- Outer half of a plug-in battery case for a toy quadcopter; it must lock the module in and release by thumb.
- Datum: middle of the module, z 0 on its inner face, x toward the plug.
- The base is ABS, 56 x 25 mm, with its seam at z 5.5 and 1.1 mm walls. Side notches, 6.5 x 2.2 mm, lie at x −19. The module is 11.8 mm high.
- Cell: x −26 to 12, top at z 9.6; it needs air.
- Circuit board: top at z 2.6, x 13.7 to 26.3; the lid holds it down. Its middle is bare at x 20, where a rib of the base bears it from below.
- The aircraft's hook, 12 mm wide and 1.5 mm thick, lies over the outer face from x 21.5. Its window runs from x 23.3 to 25.6, 7.8 mm wide.
- The module slides in toward +x.
- Two modules a set: 200,000 a year, from straight-opening tools.

The latch can be part of the lid if the plastic bends enough, so no spring or catch is added. ABS does, and it cements to the base.

A slit frees a tongue 7 mm wide, 1.1 mm thick and about 17 mm long. Its barb, 0.8 mm high, drops into the hook's window. Pressed at the middle rib, 9.7 mm from the root, the tongue strains 6 x 0.8 x 0.55 / (9.7 x 35.6) = 0.8% as the barb clears. A post under it meets the board after 0.85 mm, so a hard thumb cannot overbend it.

Three thumb ribs end short of the hook and stand 2.4 mm high, above its 1.5 mm. Two posts hold the board down. A pilot in each corner lines up the halves for cementing. Twenty-six holes of 1.8 mm air the cell. They and the slit run straight through the roof, so the injection tool needs no side action.

The model, in FreeCAD:

```python
"""Battery lid."""

import math
import FreeCAD as App
import Part
from FreeCAD import Vector

DRAFT = math.tan(math.radians(1))
RIB_DRAFT = math.tan(math.radians(0.55))
SIDES = (1, -1)
WALL = 1.1  # of the aircraft's mouldings
PACK_L, PACK_W = 56, 25
PACK_H, PACK_SEAM = 11.8, 5.5
NOTCH_X, NOTCH_L, NOTCH_DEPTH = -19, 6.5, 2.2
HEAD_X, HEAD_Y, HEAD_RISE = 20.5, 6.8, 0.3
VENT_D, VENT_X, VENT_PITCH, VENT_Y, VENT_STAGGER, VENTS = 1.8, 6, 6.3, 3.7, 1.5, 5
LATCH_W, BARB_X = 7, (23.6, 25.3)
LATCH_ROOT, LATCH_SLIT, BARB_H, LATCH_STOP = 8.5, 0.6, 0.8, 0.85
THUMB_RIBS, PACK_DIMPLES = (16.2, 18.2, 20.2), [(19, 9), (19, -9), (14, 0), (-25, 0)]
THUMB_RIB_T, THUMB_RIB_H = 0.9, 2.4  # they stand clear of the bay's hook even when pressed
PILOT_SIZE, PILOT_DEPTH, PILOT_PLAY = 1.4, 1.8, 0.05  # a pilot in each corner of the lid
GUARD_X, GUARD_SIZE, GUARD_Z = 20, (12.6, 21.6, 0.8), 1.8  # protection board
GUARD_POSTS = [(25.2, 7), (25.2, -7)]


def both(half):
    """The whole outline of a half that lies at y >= 0."""
    return half + [(x, -y, r) for x, y, r in half[::-1]]


def rect(x0, x1, y0, y1, r=0):
    (x0, x1), (y0, y1) = sorted((x0, x1)), sorted((y0, y1))
    return [(x0, y0, r), (x1, y0, r), (x1, y1, r), (x0, y1, r)]


def outline(corners, z=0, grow=0):
    """A wire at height z with rounded square corners, its sides moved outward by grow.

    The corners run anticlockwise.
    """
    points = [Vector(c[0], c[1], z) for c in corners]
    arcs = []
    for k, p in enumerate(points):
        a = (p - points[k - 1]).normalize()
        b = (points[(k + 1) % len(points)] - p).normalize()
        turn = a.cross(b).z
        p = p + Vector(a.y + b.y, -a.x - b.x, 0) * grow
        r = corners[k][2] and max(corners[k][2] + turn * grow, 0.2)
        if r:
            middle = p + (b - a).normalize() * (r * (math.sqrt(2) - 1))
            arcs.append((p - a * r, middle, p + b * r))
        else:
            arcs.append((p,))
    edges = []
    for arc, after in zip(arcs, arcs[1:] + arcs[:1]):
        if len(arc) > 1:
            edges.append(Part.Arc(*arc).toShape())
        edges.append(Part.LineSegment(arc[-1], after[0]).toShape())
    return Part.Wire(edges)


def levels(corners, *heights):
    """Sections for a ruled loft: the outline at each (z, grow)."""
    return [outline(corners, z, grow) for z, grow in heights]


def drafted(corners, root, tip, slope=DRAFT, grow=0):
    """Sections for a wall or pocket that narrows from the height root to the height tip."""
    return levels(corners, (root, grow), (tip, grow - slope * abs(tip - root)))


def loft(sections):
    return Part.makeLoft(sections, True, True)


def post(at, root, tip, d, slope=RIB_DRAFT):
    """A boss that hangs from the height root, of diameter d at its tip."""
    height = root - tip
    return Part.makeCone(d / 2, d / 2 + slope * height, height, Vector(at[0], at[1], tip))


def pack_outline():
    x, y, a, b = PACK_L / 2, PACK_W / 2, NOTCH_X + NOTCH_L / 2, NOTCH_X - NOTCH_L / 2
    notch = [(a, y, 0), (a, y - NOTCH_DEPTH, 0), (b, y - NOTCH_DEPTH, 0), (b, y, 0)]
    return both([(x, y, 1.4), *notch, (-x, y, 1.4)])


def pack_half(outside, inside, edge):
    """An open tub from the seam to the height outside, with its outer edge chamfered all round."""
    room = loft(drafted(pack_outline(), PACK_SEAM, inside, RIB_DRAFT, -WALL))
    room = room.makeFillet(0.2, [e for e in room.Edges if abs(e.CenterOfMass.z - inside) < 0.01])
    sides = drafted(pack_outline(), PACK_SEAM, outside - edge, RIB_DRAFT)
    tub = loft([*sides, outline(pack_outline(), outside, -edge)])
    return tub.cut(room)


roof = PACK_H - WALL
lid = pack_half(PACK_H, roof, 0.4)

vents = [(VENT_X - k * VENT_PITCH, side * VENT_Y) for k in range(VENTS) for side in SIDES]
vents += [(VENT_X - (k + 0.5) * VENT_PITCH, side * VENT_Y + step * VENT_STAGGER) for k in range(VENTS - 1) for side in SIDES for step in SIDES]
cuts = [Part.makeCylinder(VENT_D / 2, WALL, Vector(x, y, roof)) for x, y in vents]
adds = []

# the latch: a tongue with a barb and ribs for the thumb, between the raised cheeks of the head
tongue_l, y = BARB_X[1] - LATCH_ROOT, (LATCH_W + LATCH_SLIT) / 2
slit = Part.makeBox(tongue_l + LATCH_SLIT, LATCH_W + 2 * LATCH_SLIT, WALL, Vector(LATCH_ROOT, -LATCH_W / 2 - LATCH_SLIT, roof))
tongue = Part.makeBox(tongue_l, LATCH_W, WALL, Vector(LATCH_ROOT, -LATCH_W / 2, roof))
cuts.append(slit.cut(tongue))
for side in SIDES:
    cuts.append(Part.makeCylinder(LATCH_SLIT / 2 + 0.1, WALL, Vector(LATCH_ROOT, side * y, roof)))
adds.append(post((GUARD_X, 0), roof, GUARD_Z + GUARD_SIZE[2] + LATCH_STOP, 1.5))  # the tongue's stop; it lands on bare board, over a rib
barb = [(BARB_X[0], PACK_H), (BARB_X[1], PACK_H), (BARB_X[0] + 0.5, PACK_H + BARB_H), (BARB_X[0], PACK_H + BARB_H)]
barb = Part.makePolygon([Vector(x, -LATCH_W / 2, z) for x, z in barb + barb[:1]])
adds.append(Part.Face(barb).extrude(Vector(0, LATCH_W, 0)))
for x in THUMB_RIBS:
    adds.append(loft(drafted(rect(x - THUMB_RIB_T / 2, x + THUMB_RIB_T / 2, 0.5 - LATCH_W / 2, LATCH_W / 2 - 0.5, 0.3), PACK_H, PACK_H + THUMB_RIB_H)))
for side in SIDES:
    adds.append(loft(drafted(rect(HEAD_X, PACK_L / 2 - 0.6, side * HEAD_Y, side * (PACK_W / 2 - 0.6), 0.8), PACK_H, PACK_H + HEAD_RISE, 1)))
for x, y in PACK_DIMPLES:
    cuts.append(Part.makeCylinder(0.9, 0.1, Vector(x, y, PACK_H - 0.1)))

# posts that hold the board down, and pilots that enter the base's four corners
for at in GUARD_POSTS:
    adds.append(post(at, roof, GUARD_Z + GUARD_SIZE[2], 1.4))
x, y = PACK_L / 2 - WALL - PILOT_PLAY, PACK_W / 2 - WALL - PILOT_PLAY


def corner(end, side, over, r):
    return rect(end * (x - PILOT_SIZE), end * (x + over), side * (y - PILOT_SIZE), side * (y + over), r)


for end, side in [(end, side) for end in SIDES for side in SIDES]:
    adds.append(loft(drafted(corner(end, side, 0.4, 0.3), PACK_SEAM, roof, -RIB_DRAFT)))
    adds.append(loft(levels(corner(end, side, 0, 0.6), (PACK_SEAM, 0), (PACK_SEAM - PILOT_DEPTH + 0.6, -0.02), (PACK_SEAM - PILOT_DEPTH, -0.4))))

result = lid.cut(cuts).multiFuse(adds).removeSplitter()
Part.show(result)
```
